- Holds the two plastic body blocks of a toy car together, end to end, 1 mm apart. A child fits it without tools or wet glue.
- Datum: the blocks' underside and mid-width.
- Each joint face is 20 mm wide, with 0.4 mm chamfers at its sides, and flat up to 29.3 mm. From 17 to 28.6 mm up it is hollow over the middle 15 mm of its width.
- One 2.4 mm locating peg from each block crosses the gap, 5 mm up and 5 mm either side of mid-width.
- Load: a 50 N hand midway between axles 57 mm apart bends the joint with about 0.7 N m, opening it at the bottom.
- Used outdoors, dry.
- 20,000 a year.

A 1 mm gap and a child's hands point to double-sided foam tape, which also takes up small errors in the two faces. A steel-rule die cuts outline and holes in one stroke.

The pad is 28.5 x 19.2 mm. It starts 0.4 mm above the underside and stays 0.4 mm inside the other edges, so no sticky rim shows. It covers nearly the whole face because the hollow already takes away bonding area, and the solid lower part is where the joint tries to open.

Two 3 mm holes leave 0.3 mm round each peg. The pegs can then guide the blocks together without dragging the foam into the sockets. The bond under a leaning hand is still to be tested.

CAD program (build123d, mm):

```python
"""Joint pad. X up from the blocks' underside, Y across; the pegs pass through it."""

from build123d import *

TAPE = 1  # double-sided foam tape
BLOCK_H = 30.5
BLOCK_W = 20
BLOCK_EDGE = 0.4
NAPE = 1.2
PEG_Y = 5
PEG_Z = 5
PEG_HOLE_D = 3  # in the joint pad

with BuildPart() as pad:
    with BuildSketch():
        with Locations((BLOCK_EDGE, 0)):
            Rectangle(BLOCK_H - NAPE - 2 * BLOCK_EDGE, BLOCK_W - 2 * BLOCK_EDGE, align=(Align.MIN, Align.CENTER))
        with Locations((PEG_Y, -PEG_Z), (PEG_Y, PEG_Z)):
            Circle(PEG_HOLE_D / 2, mode=Mode.SUBTRACT)
    extrude(amount=TAPE)

result = pad.part
```
